In a surgical arm's linkage this link keeps two elbows 170 mm apart and level, so that one chain of links copies the other. Positions run from the front elbow toward the rear one.

1. At each elbow a stack of links, 38 mm wide with a 1 mm spacer on either side, turns between this link's sides. The arm has two of these links; at the upper one's rear elbow the stack is 26 mm wide, with a 7 mm spacer on either side. The links are 50 mm deep with round ends.
2. At the front elbow one link rises and one descends. Each leans up to 59° from upright toward the rear elbow, and 31° away.
3. At the rear elbow they lean up to 59° away from the front one, and 31° toward it.
4. Each elbow has a 15 mm pin with 17 mm heads, 2 mm thick. Nothing may stand outside 50 mm of width.
5. Load: up to 600 N along the line of the pins.
6. Twenty a year.

Room for the swinging links sets this shape; strength does not. Two 5 mm cheeks stand 40 mm apart inside the 50 mm width. The pin heads sink 2 mm, which leaves 2.7 mm to bear on the pin inside the chamfer: 300 N on 15 × 2.7 mm is 7.4 MPa.

At the front elbow both links fold toward the middle, to 31° from this link's own line. The web there is a wedge with its point 51 mm from the pin and flanks at 31.4°. At full lean a link of 25 mm half-depth passes them with about 1 mm to spare. At the rear the links only lean in by 31° and reach 25/tan 29.5° = 44 mm, so a plain slot ending 53 mm from the pin is enough.

It is milled from 7075-T6, with 5 mm slot corners. A pocket from one face lightens the web and leaves 4 mm or more round it.

CAD program (build123d, mm):

```python
"""Coupler. X runs from the front elbow back."""

from build123d import *

SPAN = 170
DEPTH = 50  # of every link and bar
WIDE = 38
OUTER = 50
SHIM = 1
CORNER = 5  # inside corners of the forks
LEAD, SMALL_LEAD = 0.5, 0.3  # lead-in chamfers
COUPLER_WEB = (45, 117)
RAMP_COUPLER = ((51, 0), (92, 25))
PIN_D, HEAD_D, HEAD_T = 15, 17, 2
HEAD_SEAT = HEAD_D + 0.4
CUT = Mode.SUBTRACT


def section(points):
    """Half of a turned piece, from (radius, z) corners."""
    with BuildSketch(Plane.XZ) as half:
        Polygon(*points, align=None)
    return half.sketch


def seat(width, d, recess=None):
    """A bore through a link, with a lead-in on each face, behind a recess (diameter, depth) if it has one."""
    top, r = width / 2, d / 2
    mouth = [(recess[0] / 2, top), (recess[0] / 2, top - recess[1])] if recess else []
    top -= recess[1] if recess else 0
    half = [(0, width / 2), *mouth, (r + SMALL_LEAD, top), (r, top - SMALL_LEAD)]
    with BuildPart() as bore:
        revolve(section(half + [(x, -z) for x, z in reversed(half)]), Axis.Z)
    return bore.part


def pin_seat(width):
    return seat(width, PIN_D, (HEAD_SEAT, HEAD_T))


def link_blank(start, end, width):
    """A round-ended bar along X between two pivots, with a lead-in round both faces."""
    with BuildPart() as blank:
        with BuildSketch(), Locations(((start + end) / 2, 0)):
            SlotCenterToCenter(end - start, DEPTH)
        extrude(amount=width / 2, both=True)
        chamfer([*blank.edges().group_by(Axis.Z)[0], *blank.edges().group_by(Axis.Z)[-1]], LEAD)
    return blank.part


def slot(start, end, width):
    """A slot through the depth of a link."""
    with BuildPart() as gap:
        with BuildSketch(Plane.XZ), Locations(((start + end) / 2, 0)):
            RectangleRounded(end - start, width, CORNER)
        extrude(amount=DEPTH, both=True)
    return gap.part


def ramp(ends, width, before=8):
    """What lies over a sloping floor between the cheeks; it starts a little before its low end."""
    low, high = Vector(ends[0]), Vector(ends[1])
    start = low - (high - low).normalized() * before
    with BuildPart() as wedge:
        with BuildSketch():
            Polygon(start, high, (start.X, high.Y), align=None)
        extrude(amount=width / 2, both=True)
    return wedge.part


def pocket(x0, x1, y0, y1, z0, z1, radius=6):
    with BuildPart() as room:
        with BuildSketch(Plane.XY.offset(z0)), Locations(((x0 + x1) / 2, (y0 + y1) / 2)):
            RectangleRounded(abs(x1 - x0), abs(y1 - y0), radius)
        extrude(amount=z1 - z0)
    return room.part


FREE = DEPTH  # how far a slot runs out past a pivot

inside = WIDE + 2 * SHIM
with BuildPart() as link:
    add(link_blank(0, SPAN, OUTER))
    add(slot(-FREE, COUPLER_WEB[0], inside), mode=CUT)
    add(slot(COUPLER_WEB[1], SPAN + FREE, inside), mode=CUT)
    for side in (1, -1):
        add(ramp([(s, side * t) for s, t in RAMP_COUPLER], inside, before=16), mode=CUT)
    with Locations((0, 0), (SPAN, 0)):
        add(pin_seat(OUTER), mode=CUT)
    add(pocket(84, COUPLER_WEB[1] - 4, -18, 18, -OUTER / 2, 10), mode=CUT)

result = link.part
```
